Light open items ride on top of a delivery robot, on a flat steel floor plate of 594 x 367 mm, 1.5 mm thick, with corners of 10.5 mm radius. A raised edge must go all round this plate and keep the items from sliding off when the robot brakes at about 1.4 m/s²; people also push the robot along by it, with some 23 N on the level, so it must be kind to hands. The robots work indoors and 60 are built a year, with the edge divided into two equal parts, so 120 are needed.

A closed rim would trap the press brake's punch, so each half is a U that wraps one long side and half of both short ones. The same piece, turned round, makes the other half.

I use 1.5 mm DC01, like the floor plate, so both weld evenly. The wall is 56 mm high. The corners are bent over a radius punch to 10.5 mm inside, which follows the plate's corners and leaves a 12 mm round outside for hands.

The halves meet in the middle of the short sides, where the rim is notched, 75 mm wide and 18 mm deep over both halves. The seam to weld and grind is therefore only 38 mm high. Each half also has four 9 mm holes, 23 mm under the top edge. The cut edges are broken before coating.

The model, in build123d:

```python
"""Tray rim. Half the rim, from notch to notch; origin in the middle of the tray."""

from build123d import *

TRAY_W, TRAY_D, TRAY_H, TRAY_R, TRAY_T = 597, 370, 56, 12, 1.5
RIM_HOLE_D, RIM_HOLE_X, RIM_HOLE_Y, RIM_HOLE_DROP = 9, 205, 80, 23
NOTCH_W, NOTCH_H = 75, 18
UP = (0, 0, 1)
LEFT = (-1, 0, 0)
RIGHT = (1, 0, 0)
FRONT = (0, -1, 0)
BACK = (0, 1, 0)
SIDES = (-1, 1)
HANGING = (Align.CENTER, Align.CENTER, Align.MAX)
CUT = Mode.SUBTRACT


def at(x=0, y=0, z=0, axis=UP, across=None):
    """A place whose own z points along axis."""
    return Location(Plane((x, y, z), x_dir=across or (UP if axis in (LEFT, RIGHT) else RIGHT), z_dir=axis))


def holes(d, depth, points, axis=UP, tip=False):
    """Holes sunk into a face that looks along axis; tip: blind, ending in the drill's point."""
    with Locations(*[at(*p, axis=axis) for p in points]):
        Cylinder(d / 2, depth, align=HANGING, mode=CUT)
        if tip:
            with Locations((0, 0, -depth)):
                Cone(0, d / 2, 0.3 * d, align=HANGING, mode=CUT)


def fold(path, t, along, start, end, r=None, mode=Mode.ADD):
    """Bent sheet: path runs along one face with the metal on its left, and is extruded along an axis. r: inside radius."""
    r, face = r or t, [Vector(p) for p in path]
    ways = [(b - a).normalized() for a, b in zip(face, face[1:])]
    left = [Vector(-w.Y, w.X) for w in ways]
    other = [p + (a + b) * (t / (1 + a.dot(b))) for p, a, b in zip(face, left[:1] + left, left + left[-1:])]
    with BuildSketch() as section:
        Polygon(*[(p.X, p.Y) for p in face + other[::-1]], align=None)
        for p, q, a, b in zip(face[1:], other[1:], ways, ways[1:]):
            for corner, radius in zip((p, q) if a.cross(b).Z > 0 else (q, p), (r + t, r)):
                fillet(section.vertices().sort_by_distance(corner)[0], radius)
    plane, way = {"X": (Plane.YZ.offset(start), RIGHT), "Y": (Plane.XZ.offset(-start), BACK), "Z": (Plane.XY.offset(start), UP)}[along]
    extrude(plane * section.sketch, end - start, dir=way, mode=mode)


def trough(w, h, base=0):
    """The outer face of a U, w wide and h high."""
    return [(-w / 2, base + h), (-w / 2, base), (w / 2, base), (w / 2, base + h)]


with BuildPart() as rim:
    fold(trough(TRAY_W, TRAY_D / 2, -TRAY_D / 2), TRAY_T, "Z", 0, TRAY_H, r=TRAY_R - TRAY_T)
    with BuildSketch(Plane.YZ):
        with Locations((0, TRAY_H)):
            RectangleRounded(NOTCH_W, 2 * NOTCH_H, 4)
    extrude(amount=TRAY_W, both=True, mode=CUT)
    fillet([e for e in rim.edges().filter_by(Axis.X).group_by(Axis.Z)[-1] if abs(e.center().Y + NOTCH_W / 2) < 0.1], 4)
    holes(RIM_HOLE_D, TRAY_T, [(s * RIM_HOLE_X, -TRAY_D / 2, TRAY_H - RIM_HOLE_DROP) for s in SIDES], FRONT)
    holes(RIM_HOLE_D, TRAY_W, [(TRAY_W / 2, -RIM_HOLE_Y, TRAY_H - RIM_HOLE_DROP)], RIGHT)

result = rim.part
```
